- An aircraft's wing is held down by screws into a plywood deck 3 mm thick. This part backs the deck from below under one pair of them.
- Datum: midway between the two screws, on the deck's underside.
- Screws: M4, 24 to the left and right.
- Each runs into a tee nut pushed up from below: barrel 5.5 across and 5.8 long, flange 15 across, with prongs. The deck's holes are 6. The barrel must not stand out of the deck's top, where the wing lies.
- Free room: 13 ahead of and behind the datum, 43 to each side.
- Load: up to 65 N of pull a screw, besides its tightening.
- Dry, inside the fuselage.
- Two per aircraft, 400 a year.

The nut's length settles the thickness. Its barrel is 5.8 long and the deck only 3, so it would stand 2.8 into the wing. Another 3 mm of wood makes 6 and buries it.

Plywood is right for this: the prongs bite into it, and it glues to the deck as one board. It is cut by laser, like any flat part with two holes.

The bar is 76 x 20 with corners of 4. The width holds the 15 mm flange with 2.5 to spare at each side and stays inside the 26 that is free. The length runs 14 past each screw. One bar for both screws, and not two pads, also stiffens the strip of deck between them and keeps the nuts' spacing.

The holes are 5.5, a close fit on the barrel, so the bar and not the wider hole in the deck places the nut. Under the flange, 65 N on about 150 mm² is 0.4 MPa.

The part in OpenSCAD (millimetres):

```openscad
// Wing bar. Doubles the deck under two wing screws.
//
// z = 0 is the bar's underside; the brief's datum, on the deck's underside, is at z = 3, the bar's top.

$fn = 96;

SIDES = [1, -1];  // left, right
PLY = 3;
WING_SCREW_Y = 24;
eps = 0.01;

// A rectangle between these edges, its corners rounded by r.
module patch(x0, x1, y0, y1, r) {
    offset(r)
        translate([x0 + r, y0 + r])
            square([x1 - x0 - 2 * r, y1 - y0 - 2 * r]);
}

difference() {
    linear_extrude(PLY)
        patch(-10, 10, -38, 38, 4);
    for (s = SIDES)
        translate([0, s * WING_SCREW_Y, -eps])
            cylinder(d = 5.5, h = PLY + 2 * eps);
}
```
